Give the bare spring foot of a right leg the shape of a human one, so that it fills a shoe and looks right without it. x runs toward the toe from the shank's axis, heights from the ground.

- The shoe's inside runs from x = -90 to 188 and is 90 mm wide at the ball.
- The forefoot spring ends at x = 165.5, its underside at height 32.4, rising 16 degrees forward; it is 1.8 mm thick there. The heel spring ends at x = -81, its top at height 45, rising 17 degrees backward. Both are 44 mm wide with 16 mm corner radii, under a 0.8 mm sock.
- The shell must stay on both ends through every step, yet a technician pulls it off by hand.
- The leg comes out at the top and rolls 12 degrees forward.
- The sole is squeezed with 1,000 N between spring and shoe. The springs bear on it through 4 mm rubber pads, from x = 95 to 133 and from x = -35 to -65.
- Water that gets in must get out.
- Skin-coloured; 400 a year.

It has to stretch over the springs and grip again, so it is an elastic skin: TPU with a 2 mm wall. All the wearers of this size share one shape, so a mould pays: two halves round a core, from which the soft shell is stripped.

The outside follows the shoe's inside, with four 1.6 mm slots that part the toes. Inside, the forefoot spring slides into a pocket 22 mm deep, and then the heel spring snaps under an 11 mm lip. Both have 0.1 mm of play over the sock, and their roofs are 2.8 mm thick, because they hold the shell on. The opening at the top is 46 mm wide over the instep, so the 44 mm springs pass and the leg has room to roll forward. A 6 mm hole in the sole, at x = 72, drains it.

The part in build123d (millimetres):

```python
"""Foot shell."""

import functools
import math
from build123d import *

EDGE = 0.5
BARREL_BACK = -24
COLLAR_Z = 147
COLLAR_H = 37
BLADE_T = 7.5
BLADE_W = 44
TOE_R = 16
BLADE_START = (BARREL_BACK - BLADE_T, COLLAR_Z + COLLAR_H, -90)  # the back face, which becomes the underside
BLADE_LEGS = [(68, 0), (72, 72), (20, 0), (18, 0), (16, 0), (11, 0), (110, 34), (22, 0)]
BLADE_THICK = [BLADE_T, BLADE_T, 6.3, 5.6, 6.3, 6.3, 4.4, 1.8, 1.8]  # at the ends of those legs
HEEL_W = 44
HEEL_R = 16
HEEL_LAP = 55  # along the instep to the heel blade's front end
SHIM_T = 0.3
HEEL_LEGS = [(30, 0), (80, 22.5), (46, 0), (14, 0), (45, -21.5), (16, 0)]  # its top face, going back
SHELL_WALL, SHELL_LIP, SHELL_TOP, SHELL_MOUTH = 2, 2.8, 107.5, (-30, 76, 23)  # mouth: back, front, half width
SHELL_RIM = (-36, 21)  # the rim turns in behind the sock: x of its edge's centre, and the edge's radius less SHELL_LIP
TOE_POCKET, HEEL_POCKET, POCKET_PLAY = 22, 11, 0.1  # how far the shell grips each blade's end
DRAIN_X, DRAIN_D = 72, 6
SHELL_ROWS = [  # x, outer side, inner side, sole, top, fullness above, below, widest line
    (-90, -4, 4, 44, 52, 2, 2, 48), (-88, -11, 11, 38, 60, 2.1, 2.4, 47), (-84, -18, 18, 34, 73, 2.1, 3, 46),
    (-78, -24, 24, 31, 90, 2.2, 3.5, 46), (-69, -29, 29, 29.5, 108, 2.3, 4, 46), (-56, -32, 32, 28, 122, 2.5, 4.5, 46),
    (-35, -33, 33, 27, 128, 2.7, 4.5, 46), (-5, -33, 32, 24, 123, 2.7, 4.5, 44), (25, -35, 33, 20, 107, 2.5, 4.5, 40),
    (55, -40, 36, 16, 91, 2.3, 4.5, 35), (85, -45, 41, 14, 77, 2.2, 4.5, 31), (115, -46, 44, 14.5, 65, 2.2, 4.5, 30),
    (145, -43, 40, 19, 58, 2.3, 4.5, 33), (168, -35, 31, 26, 54, 2.4, 4, 38), (182, -23, 20, 34, 51, 2.4, 3, 42), (188, -8, 8, 41, 48, 2, 2, 44.5)]
TOE_GAPS, TOE_GAP_W = [(6, 181), (-7, 181), (-18, 177), (-27, 171)], 1.6  # y, and x of the root
SOCK_WALL = 0.8
BASE = (Align.CENTER, Align.CENTER, Align.MIN)


def sin(degrees):
    return math.sin(math.radians(degrees))


def cos(degrees):
    return math.cos(math.radians(degrees))


def poses(start, legs):
    """x, z and heading at each end of the straights and arcs of a strip."""
    out = [start]
    for size, turn in legs:
        x, z, a = out[-1]
        if turn:
            r = math.copysign(size, turn)
            out.append((x + r * (sin(a + turn) - sin(a)), z - r * (cos(a + turn) - cos(a)), a + turn))
        else:
            out.append((x + size * cos(a), z + size * sin(a), a))
    return out


def beside(pose, along=0.0, left=0.0):
    x, z, a = pose
    return (x + along * cos(a) - left * sin(a), z + along * sin(a) + left * cos(a))


def on_strip(pose, along=0.0, left=0.0):
    """A plane on a strip's face: x along it, y across the leg, z to its left."""
    x, z = beside(pose, along, left)
    return Plane((x, 0, z), (cos(pose[2]), 0, sin(pose[2])), (-sin(pose[2]), 0, cos(pose[2])))


def even(rows, count):
    """Rows at even steps, on curves that pass through the given ones and never overshoot them."""
    steps = [math.hypot(b[0] - a[0], max(abs(v - u) for u, v in zip(a[1:5], b[1:5]))) for a, b in zip(rows, rows[1:])]
    rates = [[(v - u) / h for u, v in zip(a, b)] for a, b, h in zip(rows, rows[1:], steps)]
    slopes = [rates[0], *([2 * p * q / (p + q) if p * q > 0 else 0 for p, q in zip(a, b)] for a, b in zip(rates, rates[1:])), rates[-1]]
    out = []
    for i in range(count):
        s, k = i * sum(steps) / (count - 1), 0
        while k < len(steps) - 1 and s > steps[k]:
            s, k = s - steps[k], k + 1
        t, h = s / steps[k], steps[k]
        out.append([(1 + 2 * t) * (1 - t) ** 2 * a + t * (1 - t) ** 2 * h * p + t * t * (3 - 2 * t) * b + t * t * (t - 1) * h * q
                    for a, b, p, q in zip(rows[k], rows[k + 1], slopes[k], slopes[k + 1])])
    return out


@functools.cache
def fine_rows(*rows):
    return even(rows, 400)


def row_at(rows, station):
    fine = fine_rows(*map(tuple, rows))
    a, b = next((a, b) for a, b in zip(fine, fine[1:]) if b[0] >= station - 1e-6)
    return [u + (v - u) * (station - a[0]) / (b[0] - a[0]) for u, v in zip(a, b)]


def inset(rows, wall):
    """The rows of the room that lies wall inside them."""
    out = []
    for k, row in enumerate(rows):
        a, b = rows[max(k - 1, 0)], rows[min(k + 1, len(rows) - 1)]
        sides = [row[i] + wall * min(math.hypot(1, (b[i] - a[i]) / (b[0] - a[0])), 3.5) * (1 if i % 2 else -1) for i in range(1, 5)]
        out.append([row[0], *sides, *row[5:]])
    return out


def bearings(count=32):
    return [360 * k / count + 100 for k in range(count)]


def loop(points):
    return Wire([Edge.make_spline(points, periodic=True, parameters=list(range(len(points) + 1)))])


def on_ring(a, u0, u1, v0, v1, full, mid=None, extra=0.0):
    """The point at bearing a of a closed section. full, above and below mid: 2 is an ellipse, 6 nearly a rectangle. extra swells it."""
    mid = (v0 + v1) / 2 if mid is None else mid
    n, high = (full[0], v1 - mid) if sin(a) > 0 else (full[1], mid - v0)
    r = (abs(cos(a)) ** n + abs(sin(a)) ** n) ** (-1 / n)
    return (u0 + u1) / 2 + (r * (u1 - u0) / 2 + extra) * cos(a), mid + (r * high + extra) * sin(a)


def ring(plane, u0, u1, v0, v1, full, mid=None, extra=lambda bearing: 0, count=32):
    return loop([plane.from_local_coords(on_ring(a, u0, u1, v0, v1, full, mid, extra(a))) for a in bearings(count)])


def foot_body(rows, wall=0.0):
    """A smooth solid from heel to toe, or the room inside it."""
    room = [r for r in inset(even(rows, 40), wall) if rows[0][0] + wall <= r[0] + 1e-6 and r[0] - 1e-6 <= rows[-1][0] - wall]
    room = [r for r in room if r[2] - r[1] > 5 and r[4] - r[3] > 5]
    return Solid.make_loft([ring(Plane.YZ.offset(r[0]), *r[1:5], r[5:7], min(max(r[7], r[3] + 2), r[4] - 2)) for r in room])


BLADE = poses(BLADE_START, BLADE_LEGS)
INSTEP = BLADE[2]  # where the blade's bend ends
HEEL_START = (*beside(INSTEP, HEEL_LAP, -SHIM_T), INSTEP[2] + 180)
HEEL = poses(HEEL_START, HEEL_LEGS)


@functools.cache
def last():
    """The outside of the foot, which is the inside of the trainer."""
    return foot_body(SHELL_ROWS)


def mouth(back, front, half):
    """The ankle opening."""
    with BuildPart() as opening:
        with BuildSketch(Plane.XY.offset(SHELL_TOP - 45)):
            with Locations(((back + front) / 2, 0)):
                RectangleRounded(front - back, 2 * half, half - 4)
        extrude(amount=85)
    return opening.part


@functools.cache
def shell_outside():
    with BuildPart() as foot:
        add(last())
        split(bisect_by=Plane.XY.offset(SHELL_TOP), keep=Keep.BOTTOM)
        with BuildSketch():
            with Locations(*[(x + 15, y) for y, x in TOE_GAPS]):
                SlotOverall(30, TOE_GAP_W)
        extrude(amount=SHELL_TOP, mode=Mode.SUBTRACT)
    return foot.part


TOE_END = (on_strip(BLADE[-1], 0, BLADE_THICK[-1]), BLADE_W, TOE_R, TOE_POCKET)  # a plane on the blade's top at its end, width, corners, depth of the pocket
HEEL_END = (Plane(on_strip(HEEL[-1]).origin, on_strip(HEEL[-1]).x_dir, -on_strip(HEEL[-1]).z_dir), HEEL_W, HEEL_R, HEEL_POCKET)
IN_SOCK = SOCK_WALL + POCKET_PLAY


def round_end(end, grow):
    """All that lies within grow of a blade's end, or under it."""
    plane, width, radius, _ = end
    with BuildPart() as room:
        with BuildSketch(plane.offset(grow)):
            with Locations((grow, 0)):
                RectangleRounded(5 * radius, width + 2 * grow, radius + grow, align=(Align.MAX, Align.CENTER))
        extrude(amount=-30)
    return room.part


def past_mouth(end, grow, roof, back=0.0):
    """All that lies past a pocket's mouth and under the roof, but for the pocket."""
    plane, _, _, deep = end
    with BuildPart() as block:
        with Locations(plane), Locations((-deep - back, 0, roof)):
            Box(70, 120, roof + 25, align=(Align.MIN, Align.CENTER, Align.MAX))
        add(round_end(end, grow), mode=Mode.SUBTRACT)
    return block.part


@functools.cache
def shell_room():
    """The toe goes into its pocket first; the heel then snaps under a lip."""
    roof, (rim_x, rim_r) = IN_SOCK + SHELL_LIP, SHELL_RIM
    with BuildPart() as rim:
        with Locations((rim_x, 0, SHELL_TOP - SHELL_LIP)):
            Box(60, 100, 2 * SHELL_LIP, align=(Align.MAX, Align.CENTER, Align.MIN))
            Cone(rim_r + SHELL_LIP, rim_r + SHELL_LIP + EDGE, 2 * SHELL_LIP, align=BASE, mode=Mode.SUBTRACT)
    with BuildPart() as room:
        add(foot_body(SHELL_ROWS, SHELL_WALL).fuse(mouth(*SHELL_MOUTH)))
        add(past_mouth(TOE_END, IN_SOCK, roof) & round_end(TOE_END, roof), mode=Mode.SUBTRACT)
        add(past_mouth(HEEL_END, IN_SOCK, roof), mode=Mode.SUBTRACT)
        add(rim.part, mode=Mode.SUBTRACT)
        with Locations((DRAIN_X, 0, row_at(SHELL_ROWS, DRAIN_X)[3])):
            Cylinder(DRAIN_D / 2, 4 * SHELL_WALL)
    return room.part


with BuildPart() as shell:
    add(shell_outside())
    add(shell_room(), mode=Mode.SUBTRACT)

result = shell.part
```
